Design the cover of a drone's slide-in battery. It closes the tray permanently, and it also keeps the battery in the aircraft until a thumb releases it.

All sizes in mm from the front end, at the tray's rim:
- Tray: 27.8 x 67 outside, 0.9 walls, corner radius 1.6.
- Aircraft deck: a flat face 1.35 above the rim, with an opening 20 wide from y 38 to 64. The strip from 64 to 67 is what can be caught.
- The tray's end wall has a notch 8.6 wide and 2.05 deep for anything that must move.
- Cell: top 1.15 below the rim, from y 9 to 57.
- Hold a 25 g battery through a landing at 12 g, about 3 N.
- Release with one thumb at the tail, thousands of times.

Volume: 50,000 a year.

A separate latch would add a part and a spring, so I cut the latch out of the lid itself. The lid is a 1 mm ABS plate, injection moulded, that welds to the tray's rim. Short lips inside the tray centre it sideways. Lengthwise they leave 1.1 mm free at each end, so the welding nest must line up lid and tray, or the barb can miss its edge. The weld is ultrasonic. Its energy director melts into the joint, so the program draws the lid as welded, without it: the mould must add a ridge about 0.3 mm high under the lid, along the middle of the tray's rim.

Two slots free a tongue 8 mm wide and 1.3 mm thick. Its barb stands 0.7 mm above the deck's lower face and sits 0.4 mm in front of the catching edge. The holding face is square, so the 3 N pull doesn't cam it open; the other face is a ramp that pushes the tongue down on the way in.

The barb is 12.3 mm from the tongue's root. Strain there is 1.5 x 1.3 x 0.7 / 12.3² = 0.9%, low enough for repeated use in ABS, at about 4 N. The tongue runs 3.5 mm past the tail and ends in a raised ridge for the thumb.

A thumb on the ridge, 18.9 mm from the root, needs only about 2 N, so it will press on until something stops the tongue. For a plain tongue that is the notch's floor, 1.75 mm down at the tray's end, 16 mm from the root. That would strain the root by 3 x 1.3 x 1.75 x 18.9 / (16² x (3 x 18.9 - 16)) = 1.2%, over the 1.1% or so that ABS stands in repeated use. So the tongue has a pad 0.4 mm high on its underside, over the tray's end wall. It stops the tongue at 1.35 mm and just under 1%, with the barb still pressed down by more than the 0.7 mm that frees it.

The part in CadQuery (millimetres):

```python
"""Battery lid. The tray's front end is at y = -15 and its rim at z = 29.15; +y runs toward the tail."""

import cadquery as cq

WALL = 1.0
TAIL = 52
DECK_Z = 30.5
LATCH_EDGE = 49  # of the deck, behind which the pack's barb catches
PACK_W = 27.8
PACK_FRONT = -15
PACK_Z = (19.6, 30.15)
PACK_WALL = 0.9
LID_Z = PACK_Z[1] - WALL
CELL_SIZE, CELL_Y = (25, 48, 7.5), -6
LATCH_W = 8
LATCH_T = 1.3
LATCH_ROOT = 36
LATCH_CATCH = LATCH_EDGE - 0.4
LATCH_BARB = 0.7
LATCH_END = 55.5
LATCH_PAD = 0.4  # stops the tongue on the notch's floor before its root is overstrained


def block(x0, x1, y0, y1, z0, z1):
    return cq.Workplane("XY", origin=(x0, y0, z0)).box(x1 - x0, y1 - y0, z1 - z0, centered=False)


top = PACK_Z[1]

# as welded; the mould adds the energy director under it
part = block(-PACK_W / 2, PACK_W / 2, PACK_FRONT, TAIL, LID_Z, top).edges("|Z").fillet(1.6)

lip = PACK_W / 2 - PACK_WALL - 0.06
for y0, y1 in ((PACK_FRONT + 2, CELL_Y - 1), (CELL_Y + CELL_SIZE[1] + 1, TAIL - 2)):
    rib = block(lip - WALL, lip, y0, y1, LID_Z - 0.8, LID_Z)
    part = part.union(rib).union(rib.mirror("YZ"))

slot = block(LATCH_W / 2, LATCH_W / 2 + 1.1, LATCH_ROOT, TAIL + 1, LID_Z, top).edges("|Z").fillet(0.5)
part = part.cut(slot).cut(slot.mirror("YZ"))

# barb with its lead-in, and the thumb ridge
latch = (
    cq.Workplane("YZ")
    .polyline([
        (LATCH_ROOT - 4, LID_Z),
        (LATCH_ROOT - 2, top - LATCH_T),
        (LATCH_END, top - LATCH_T),
        (LATCH_END, top + 0.8),
        (LATCH_END - 1.2, top + 0.8),
        (LATCH_END - 2, top),
        (LATCH_CATCH, top),
        (LATCH_CATCH, DECK_Z + LATCH_BARB),
        (LATCH_CATCH - 0.5, DECK_Z + LATCH_BARB),
        (LATCH_CATCH - 2.6, top),
        (LATCH_ROOT - 4, top),
    ])
    .close()
    .extrude(LATCH_W / 2, both=True)
)
# pad over the tray's end wall
pad = block(-LATCH_W / 2, LATCH_W / 2, TAIL - 1.5, TAIL + 0.5, top - LATCH_T - LATCH_PAD, top - LATCH_T)

result = part.union(latch).union(pad)
```
